Two people lift a road robot, 35 kg with its paint, into a van, and the one in front needs a grip on its vertical nose plate that takes 145 N steadily and twice that in a jerk. Two M6 screws come through the plate from behind, 86 mm to either side of its middle, and reach 11 mm out; other screw heads, 6 mm higher, begin at ±110 mm, a sheet edge lies 20 mm above the screws, the plate ends 15 mm below them, and nothing should stand out more than 55 mm. The grip lives outdoors and is needed 200 times a year.

At 290 N the bar between the feet decides the section. I make it 12 mm deep and 20 high: with the load in the middle of 172 mm between screws, 290 × 172 / 4 = 12.5 N m gives about 16 MPa, far below what 6061-T6 bears.

The handle is a flat bridge, milled in outline from 20 mm plate and then powder coated. No bending tool or weld is needed, and feet and bar are one piece. The feet reach out to ±104 mm, 6 mm short of the neighbouring screw heads, and are tapped M6 from behind, 13 mm deep, so no screw shows in front.

It stands out 52 mm, which leaves 40 mm behind the bar and stays within the 55 mm allowed. A bare hand needs some 30 to 35 mm to close round the bar, and a gloved one about 40 mm. A flatter handle that stands out 32 mm would leave 20 mm, which takes only fingertips. The jerk tips the feet about their upper edges, 8.5 mm above the screws, and pulls each screw with 290 × 46 / 8.5 / 2 = 785 N, which an M6 bears easily. All long edges have a 1.5 mm chamfer, cut from both sides, to spare the hand.

The part in build123d (millimetres):

```python
"""Nose handle."""

from build123d import *

LEFT, RIGHT = SIDES = (1, -1)
CUT = Mode.SUBTRACT
PITCH = {3: 0.5, 4: 0.7, 5: 0.8, 6: 1, 8: 1.25, 10: 1.5}
HANDLE_H = 20
HANDLE_REACH = 52  # leaves 40 behind the bar for a gloved hand
HANDLE_BAR = 12
HANDLE_SCREW_X = 86
HANDLE_EDGE = 1.5
HANDLE_THREAD = 13
HANDLE_HALF = (104, 86, 66, 74)  # outside at the foot and in front, inside in front and at the foot


def spot(at, up=(0, 0, 1), across=None):
    return Location(Plane(at, x_dir=across, z_dir=up))


BACK = (0, 1, 0)
HANDLE_SEATS = [spot((side * HANDLE_SCREW_X, 0, 0), BACK) for side in SIDES]


def disc(d, z0, z1, mode=Mode.ADD):
    with Locations((0, 0, (z0 + z1) / 2)):
        Cylinder(d / 2, abs(z1 - z0), mode=mode)


def outline(plane, points, radius=0):
    """A polygon; a corner takes its own third number as its radius, or else the common one."""
    with BuildSketch(plane) as sketch:
        Polygon(*[p[:2] for p in points], align=None)
        for p in points:
            if r := p[2] if len(p) > 2 else radius:
                fillet(sketch.vertices().sort_by_distance((*p[:2], 0))[0], r)
    return sketch.sketch


def bore(places, d, depth, frame=Location()):
    """Holes down from each place; frame is where the piece stands, if the places are the product's."""
    with Locations(*[frame.inverse() * place for place in places]):
        disc(d, 0.5, -depth, CUT)


def tapped(places, d, thread, pitch=None):
    """Blind tapped holes, drilled three pitches deeper than the thread."""
    pitch = pitch or PITCH[d]
    bore(places, d, thread)
    bore(places, round(d - pitch, 1), thread + 3 * pitch)


def handle_outline():
    foot, front, inner_front, inner_foot = HANDLE_HALF
    half = [(inner_front, HANDLE_BAR - HANDLE_REACH, 7), (inner_foot, 0), (foot, 0), (foot, -7, 6), (front, -HANDLE_REACH, 8)]
    return outline(Plane.XY, half + [(-x, *rest) for x, *rest in reversed(half)])


with BuildPart() as handle:
    extrude(handle_outline(), amount=HANDLE_H / 2, both=True)
    chamfer(handle.edges().group_by(Axis.Z)[0] + handle.edges().group_by(Axis.Z)[-1], HANDLE_EDGE)
    tapped(HANDLE_SEATS, 6, HANDLE_THREAD)

result = handle.part
```
